In a robot's telescopic mast, one square aluminium tube slides 350 mm in the next at about 20 mm/s, dry. At the outer tube's mouth this part guides the inner tube on one face. Between the tubes' faces there are 4.5 mm, of which a shim, picked at assembly and about 1 mm thick, takes the side next to the outer tube. That tube's wall is 3 mm thick, and its inner face is flat for 80 mm. A collar screwed on the mouth has a groove 2.2 mm deep and 64.4 mm wide over the part. Other guides come up to 125 mm below the mouth. The worst side load is 530 N, when someone pushes the raised head until the robot starts to tip. The part must go in and out from above. 200 a year.

Acetal slides dry on aluminium and can't score it, so I mill the strip from acetal plate. The bearing face is 64 x 30 mm. At 530 N that is 0.3 MPa, low enough for slow dry running.

The body is 3.5 mm thick, which with the 1 mm shim fills the gap of 4.5. Its sliding side is faced last, so this one thickness is well held and the shims have only the tubes' scatter to take up.

The strip needs no screw or glue. A lip 54 mm wide and 2 mm high hooks 2 mm over the tube's 3 mm wall and carries the strip when the inner tube moves down. When it moves up, the collar's groove holds the lip with 0.2 mm of play. With the collar off, the strip lifts straight out, and a worn one or its shim can be changed without taking the mast apart.

The part in OpenSCAD (millimetres):

```openscad
// Guide strip. It hangs by its lip in a tube's mouth, on a shim, and guides the next tube; with give, on two wave springs. Its y is up and its z points out of the bore.

$fn = 96;

FIXED_W = 130;
MIDDLE_W = 115;
TUBE_WALL = 3;
TUBE_GAP = (FIXED_W - MIDDLE_W) / 2 - TUBE_WALL;
PAD_SHIM = 1;
WAVE_SPRING_D = 14;  // 15 N each, as fitted
WAVE_SPRING_L = 2;
STRIP = [64, 28];
STRIP_T = 6.5;
STRIP_LIP = 2;
STRIP_SPRINGS = [for (x = [-20, 20]) [x, -STRIP[1] / 2]];

give = 0;

w = STRIP[0];
h = STRIP[1];
face = -TUBE_GAP;

module block(xs, ys, zs) {
    translate([xs[0], ys[0], zs[0]])
        cube([xs[1] - xs[0], ys[1] - ys[0], zs[1] - zs[0]]);
}

difference() {
    union() {
        block([-w / 2, w / 2], [-h, STRIP_LIP], [face, -PAD_SHIM - give]);
        block([5 - w / 2, w / 2 - 5], [0, STRIP_LIP], [face, face + STRIP_T]);
    }
    if (give > 0)
        for (p = STRIP_SPRINGS)
            translate([p[0], p[1], -PAD_SHIM - WAVE_SPRING_L])
                cylinder(d = WAVE_SPRING_D + 0.4, h = WAVE_SPRING_L);
}
```
